We need the upright that holds two rings of a drone's centre frame apart. Take the lower ring's axis as the datum. That ring is a level 6061 aluminium tube, 40 mm outside with a 2.5 mm wall. The upper ring is a parallel 6061 tube, 32 mm outside with a 3 mm wall, and its axis is 423 mm straight above. At full thrust or in a hard landing the upright carries about 1.5 kN along its length, either way. The joints must be permanent. The finished frame spends 8 hours in an oven at 175 °C and then works outdoors. We build five aircraft a year with eight uprights each, so 40 pieces.

The load is small for any tube that can be welded well, so the joints set the size. I choose 6061 tube to match the rings, 28 mm outside with a 3 mm wall. The area is 236 mm², so 1.5 kN gives only 6 MPa.

The outside is narrower than both rings, so each end sits as a full saddle on its tube. At 32 mm the ears would run out to thin edges on the upper ring. The 3 mm wall is close to the rings' 2.5 and 3 mm, so all melt alike under the torch.

The tube is sawn and both ends are notched with a hole saw, to 40 mm below and 32 mm above. That leaves 387 mm between the rings' facing crowns. A 3 mm hole, 50 mm up from the lower ring's axis, lets the air out during welding and in the oven. Left open outdoors, it would let in rain, which could stand 28.5 mm deep above the lower ring's crown with no way out. So it is closed with neutral-cure silicone, which doesn't attack aluminium, after the oven and any painting, once the tube is dry inside.

The part in FreeCAD (millimetres):

```python
"""Post. It lies along +X, its upper end at +X; the lower ring's axis runs along Z through the origin."""

import FreeCAD as App
import Part
from FreeCAD import Vector

X, Y, Z = Vector(1, 0, 0), Vector(0, 1, 0), Vector(0, 0, 1)
MAIN_TUBE = (40, 2.5)
RUNG_TUBE = (32, 3)
POST_TUBE = (28, 3)
BREATHER_D, BREATHER_AT = 3, 50  # lets the air out of each tube in welding and ageing; then sealed against rain, after any painting
LOW_Z = 712
TOP_Z = 1135

length = TOP_Z - LOW_Z


def notch(d, x):
    """The tube that an end is notched to, across the post at x."""
    return Part.makeCylinder(d / 2, 2 * d, Vector(x, 0, -d), Z)


d, wall = POST_TUBE
tube = Part.makeCylinder(d / 2, length, Vector(0, 0, 0), X)
bore = Part.makeCylinder(d / 2 - wall, length, Vector(0, 0, 0), X)
tube = tube.cut(bore)

# The lower notch is turned so that the cylinder's seam stays clear of the post
tube = tube.cut(notch(MAIN_TUBE[0], 0).rotated(Vector(0, 0, 0), Z, 180))
tube = tube.cut(notch(RUNG_TUBE[0], length))

breather = Part.makeCylinder(BREATHER_D / 2, wall + 2, Vector(BREATHER_AT, -d / 2, 0), Y)
tube = tube.cut(breather)

result = tube.removeSplitter()
Part.show(result)
```
